In a two-stage fork mast, the moving stage has an upright rail on each side. This is the left one, 200 a year.

Datums: the rail's foot, its outboard face, and the fore-and-aft middle of the carriage rollers' track.
- Inboard, two carriage rollers of 72.5 mm diameter and 24 mm width run up and down the rail and push both forwards and backwards. They lie between 20 and 44 mm inboard of the outboard face. Side pads rub on a flat about 14 mm inboard of it.
- Outboard, the rail carries two guide roller stubs with 21.9 mm spigots, 45 and 605 mm above the foot and 22.65 mm behind the middle.
- A cross bar sits on its top end, 2,053 mm above the foot.
- The fixed mast's lips stand 1.5 mm outboard of the outboard face. A wall stands 80 mm behind the middle.

Worst load: 15 kN from each carriage roller, and 8 kN m of fore-and-aft bending at the upper stub. Indoor use, greased tracks.

Rollers that push both ways need two facing tracks, which a channel gives in one piece. I saw it from S355 channel, 101.6 mm deep and 44.45 mm wide, with 14.3 mm walls. The gap between its flanges is 73.0 mm, so a 72.5 mm roller has 0.5 mm of play. The web's inner face is the flat for the side pads.

The full channel has a section modulus of 57 cm³. With the upper stub's hole taken out, about 50 cm³ is left, and 8 kN m gives 160 MPa, less than half the yield stress. The thick flanges also matter locally, since each roller presses about 18 mm out from the web.

Two 22 mm holes through the web take the stubs' spigots, which are plug welded from the inside and dressed flush so that the pads can pass. They sit 22.65 mm off the middle, so this rail is not interchangeable with the right one. The roller tracks are masked when the mast is painted.

The part in OpenSCAD (millimetres):

```openscad
// Left inner rail. The origin lies on the brief's three datums; the rail is drawn turned half round, so +x points to the rear and +y (LEFT) inboard.

$fn = 96;

RAIL_W = 44.45;
RAIL_T = 14.287;
OUTER_X = -65;
OUTER_D = 114.3;
INNER_X = -36;
INNER_D = 101.6;
INNER_Z = 80;
INNER_TOP = 2165;
OUTER_MID = OUTER_X + OUTER_D / 2;
INNER_MID = INNER_X + INNER_D / 2;
CROSSHEAD_T = 31.75;
CROSSHEAD_Z = INNER_TOP - CROSSHEAD_T;
MAST_ROLLER_Z = [125, 685];
STUB_HOLE = 22;
side = 1;
eps = 0.1;

// Rail section: its back lies on y = 0 and it opens toward +y.
module channel(depth) {
    difference() {
        translate([-depth / 2, 0])
            square([depth, RAIL_W]);
        translate([RAIL_T - depth / 2, RAIL_T])
            square([depth - 2 * RAIL_T, RAIL_W - RAIL_T + eps]);
    }
}

difference() {
    linear_extrude(height = CROSSHEAD_Z - INNER_Z)
        channel(INNER_D);
    for (z = MAST_ROLLER_Z)
        translate([side * (INNER_MID - OUTER_MID), -eps, z - INNER_Z])
            rotate([-90, 0, 0])
                cylinder(d = STUB_HOLE, h = RAIL_T + 2 * eps);
}
```
